- Carries the end of a steering link clear of a collar, under water. An M4 screw passes through it into the collar.
- Datum: the collar's axis, outward. The part stands on a flat floor at 19.3 mm, in a round recess of 10 mm diameter and 0.7 mm depth.
- Its other end meets the inner ball of a spherical bearing at 27.5 mm. The ball's end face is 6.2 mm across.
- The bearing's outer ring, 3 mm wide and centred at 30 mm, tips by up to 12° with the link.
- Load: 260 N across the part, at 30 mm, to and fro.
- Two to a thruster, so 40 a year. Water may be salted.

The load pushes at the top, and the part wants to tip over the rim of its foot. With 260 N at 10.7 mm above the floor, that is 2780 N mm. I make the foot 9 mm across, the most that drops easily into the 10 mm recess. The screw must then pull about 0.7 kN to keep it down, which an M4 does without strain.

The top has the opposite need. It may only touch the bearing's inner ball, and the outer ring tips close above it. So it narrows to 6 mm, just inside the ball's 6.2 mm face.

Between the two the spacer is a cone, and it is 8.2 mm long in all. The bore is 4.1 mm, close on the screw, so the link's place hardly shifts. It is turned from 316 in one chucking, for salted water.

CAD program (CadQuery, mm):

```python
"""Link spacer. Z is measured outward from the collar's axis."""

import cadquery as cq

rod_r = 30
link_t = 5
spacer_foot_d, spacer_top_d, spacer_bore, spacer_seat_r, spacer_foot_h = 9, 6, 4.1, 19.3, 4
foot_edge, bore_edge = 0.3, 0.2

spacer_top_r = rod_r - link_t / 2
link_spacer_outside = [
    (spacer_foot_d / 2 - foot_edge, spacer_seat_r),
    (spacer_foot_d / 2, spacer_seat_r + foot_edge),
    (spacer_foot_d / 2, spacer_seat_r + spacer_foot_h),
    (spacer_top_d / 2, spacer_top_r - 1),
    (spacer_top_d / 2, spacer_top_r),
]
link_spacer_inside = [
    (spacer_bore / 2 + bore_edge, spacer_seat_r),
    (spacer_bore / 2, spacer_seat_r + bore_edge),
    (spacer_bore / 2, spacer_top_r - bore_edge),
    (spacer_bore / 2 + bore_edge, spacer_top_r),
]

result = (
    cq.Workplane("XZ")
    .polyline(link_spacer_outside + link_spacer_inside[::-1])
    .close()
    .revolve(360, (0, 0), (0, 1))
)
```
